Ten times a year we fit out a control cabinet, and this plate carries all the electrical units inside it, about 33 kg. From the plate's centre, four M8 studs stand 255 mm to the sides and 250 mm up and down, holding it 19 mm off the back wall; it has to pass through a door opening of 552 x 552 mm. It takes eight cased units, a 500 mm top-hat rail, two 500 mm wiring ducts, a 150 x 90 mm circuit board on six M3 posts and an earth lug, all fitted from the front with M4 screws unless stated, and the heaviest unit weighs 14 kg, is 260 mm deep and has its screw rows 134 mm apart.

Nobody can hold a nut behind this plate once it is in the cabinet, so every unit screws into the plate itself. That sets the thickness: 4 mm of S235 gives an M4 screw nearly six threads.

The heaviest unit hangs with its middle about 130 mm out. Its moment is 14 x 9.81 x 0.13 = 18 N m. Over the 134 mm between screw rows, this pulls about 67 N on each of the two upper screws, which is light for M4.

The outline is 540 x 530 mm, so it passes the door opening with 6 mm to spare at each side. Four 9 mm holes drop over the studs.

The 29 M4 and six M3 holes are laser-cut and then tapped in a jig. Laser cutting places them all in one program, without marking out. Zinc plating protects the steel and leaves a conducting face for the earth lug.

CAD program (CadQuery, mm):

```python
"""Mounting plate."""

import cadquery as cq

SIDES = (-1, 1)
CLEAR = {3: 3.4, 4: 4.5, 5: 5.5, 6: 6.6, 8: 9, 10: 11, 12: 13.5}
CHASSIS = (540, 530, 4)
CHASSIS_Z = 410
CHASSIS_STUDS = [(x * 255, CHASSIS_Z + z * 250) for x in SIDES for z in SIDES]
DIN_RAIL_Z = 600
DIN_SCREW_XS = (-240, 240)
DUCT_ZS = (322, 522)
DUCT_SCREW_XS = (-200, 0, 200)
LUG = 14
PLATE_UNITS = {  # x, z, width, height, depth
    "Battery unit": (-140, 222, 190, 120, 260), "Transformer": (70, 222, 150, 120, 135), "Mains filter": (200, 222, 60, 110, 50),
    "Servo drive": (-215, 422, 70, 125, 180), "X drive": (-140, 422, 45, 125, 110), "Y drive": (-80, 422, 35, 115, 80), "Stepper supply": (-15, 422, 50, 125, 150),
    "Inrush limiter": (40, 422, 40, 125, 70)}
PCB_AT = (145, 422)
PCB_HOLES = [(x * 69, y * 39) for x in (-1, 0, 1) for y in SIDES]


def rows(pitch_x, pitch_y=None):
    """The four corners of a hole pattern."""
    return [(x * pitch_x / 2, y * (pitch_y or pitch_x) / 2) for x in SIDES for y in SIDES]


UNIT_SCREWS = [(x + s * (w / 2 - 8), z + k * (h + LUG) / 2) for x, z, w, h, d in PLATE_UNITS.values() for s, k in (rows(2) if w > 100 else ((-1, -1), (1, 1)))]
DIN_SCREWS = [(x, DIN_RAIL_Z) for x in DIN_SCREW_XS]
DUCT_SCREWS = [(x, z) for z in DUCT_ZS for x in DUCT_SCREW_XS]
PCB_POSTS = [(PCB_AT[0] + x, PCB_AT[1] + z) for x, z in PCB_HOLES]
EARTH_SCREW = (250, 560)

w, h, t = CHASSIS
plate = cq.Workplane("XZ").rect(w, h).extrude(-t).edges("|Y").fillet(4)
for points, d in ((CHASSIS_STUDS, CLEAR[8]), (UNIT_SCREWS + DIN_SCREWS + DUCT_SCREWS + [EARTH_SCREW], 4), (PCB_POSTS, 3)):
    holes = cq.Workplane("XZ").pushPoints([(x, z - CHASSIS_Z) for x, z in points]).circle(d / 2).extrude(-t)
    plate = plate.cut(holes)

result = plate
```
